Between a robot's shoulders and its head sits a visible ball that turns with the head and holds the servo that nods it. Everything is measured from the nod axis. The ball stands on a turning metal flange, 52 mm across, 40 mm below the axis, with four M3 threads 16 mm apart sideways and 40 from front to back. The servo is 34 mm long along the axis, 28.5 mm from front to back and 46.5 high, and its output lies on the axis, 11.25 mm below its upper end; it stalls at 4.8 N m, and has an M2.5 thread in the middle of its front and of its back, 26 mm below the axis. The head's bracket grips both ends of the servo and tips 20° back and 40° forward; it is 42 mm across and 24 from front to back, and upright it reaches from 11 mm below the axis to 28 above. A collar with an 85 mm hole is lowered over the ball afterwards. Two thin cables pass up beside the servo. 100 a year.

A ball looks the same at every angle of the head, so I make it a sphere of 82 mm about the nod axis; the collar's hole passes it with 1.5 mm all round.

The lower part is solid up to 18 mm below the axis. In it is a socket for the servo, 17 mm deep and close on all sides. The socket takes the stall torque, and two M2.5 screws from front and back only keep the servo in. Four M3 screws, sunk beside the socket, hold the ball to its flange, and a 9 mm hole lets the cables up.

Above that it is a shell of 2.5 mm, open at the top for the bracket. The bracket tips 40° forward but only 20° back, so the opening is tilted 10° forward and clears it alike at both ends.

With this socket inside a sphere, printing is the simple way at 100 a year: ABS, holes drilled clear, painted black.

The part in CadQuery (millimetres):

```python
"""Neck ball. Stands on the turning flange and holds the nodding servo in its socket.

z counts from the floor under the robot: the nod axis lies along x at z = 1378. The front is toward -y.
"""

import cadquery as cq

BOND = 0.1
NECK_PLATE_Z, NECK_PLATE_THICK = 1302, 5
PITCH_Z = 1378
BALL_R = 41
SERVO = (28.5, 46.5, 34)
SERVO_AXIS = 11.25
NECK_HOUSING = (52, 24)
SPINDLE_FLANGE = 6
BALL_SCREWS = (16, 40)
CLEARANCE = {2: 2.4, 2.5: 2.9, 3: 3.4, 4: 4.5, 5: 5.5, 6: 6.6, 8: 9}
CAP_HEAD = {2: 3.8, 2.5: 4.5, 3: 5.5, 4: 7, 5: 8.5, 6: 10, 8: 13}
PLAY = 0.2
SIDES = (1, -1)


def block(x, y, z):
    """A box between the given pairs of coordinates."""
    size = (x[1] - x[0], y[1] - y[0], z[1] - z[0])
    return cq.Workplane(origin=(x[0], y[0], z[0])).box(*size, centered=False)


def sphere(radius):
    """A ball around the nod axis."""
    return cq.Workplane(origin=(0, 0, PITCH_Z)).sphere(radius).rotate((0, 0, 0), (0, 0, 1), 45)


NECK_PLATE_TOP = NECK_PLATE_Z + NECK_PLATE_THICK
SPINDLE_TOP = NECK_HOUSING[1] + 1 + SPINDLE_FLANGE
BALL_FLOOR, BALL_GRIP, BALL_CABLE, SERVO_GRIP = NECK_PLATE_TOP + SPINDLE_TOP, 6.5, (18, 24), 4

socket, rim = PITCH_Z + SERVO_AXIS - SERVO[1], PITCH_Z - 18
room = sphere(BALL_R - 2.5).cut(block((-50, 50), (-50, 50), (1300, rim)))
foot = cq.Workplane(origin=(0, 0, BALL_FLOOR)).circle(NECK_HOUSING[0] / 2).extrude(rim - BALL_FLOOR)
mouth = (
    cq.Workplane("YZ")
    .polyline([(-50, PITCH_Z + 11), (50, PITCH_Z + 29), (50, PITCH_Z + 50), (-50, PITCH_Z + 50)])
    .close()
    .extrude(50, both=True)
)
ball = (
    sphere(BALL_R)
    .union(foot)
    .cut(block((-50, 50), (-50, 50), (1300, BALL_FLOOR)))
    .cut(room)
    .cut(mouth)
)
lip = ball.faces("%PLANE").faces(">Z").val().innerWires()[0]
ball = ball.newObject(lip.Edges()).fillet(0.8)  # the mouth's sharp lip
ball = ball.cut(
    block(
        (-SERVO[2] / 2 - PLAY, SERVO[2] / 2 + PLAY),
        (-SERVO[0] / 2 - BOND, SERVO[0] / 2 + BOND),
        (socket - PLAY, rim),
    )
)

floor = cq.Workplane(origin=(0, 0, rim))
ball = (
    ball.copyWorkplane(floor)
    .rarray(*BALL_SCREWS, 2, 2)
    .cboreHole(CLEARANCE[3], CAP_HEAD[3] + 0.7, rim - BALL_FLOOR - BALL_GRIP, rim - BALL_FLOOR)
)
ball = ball.copyWorkplane(floor).pushPoints([BALL_CABLE]).hole(9, rim - BALL_FLOOR)

for plane, s in zip(("ZX", "XZ"), SIDES):
    side = cq.Workplane(plane, origin=(0, s * (SERVO[0] / 2 + 30), PITCH_Z - 26))
    ball = (
        ball.copyWorkplane(side)
        .pushPoints([(0, 0)])
        .cboreHole(CLEARANCE[2.5], 5.5, 30 - SERVO_GRIP, 30)
    )

result = ball
```
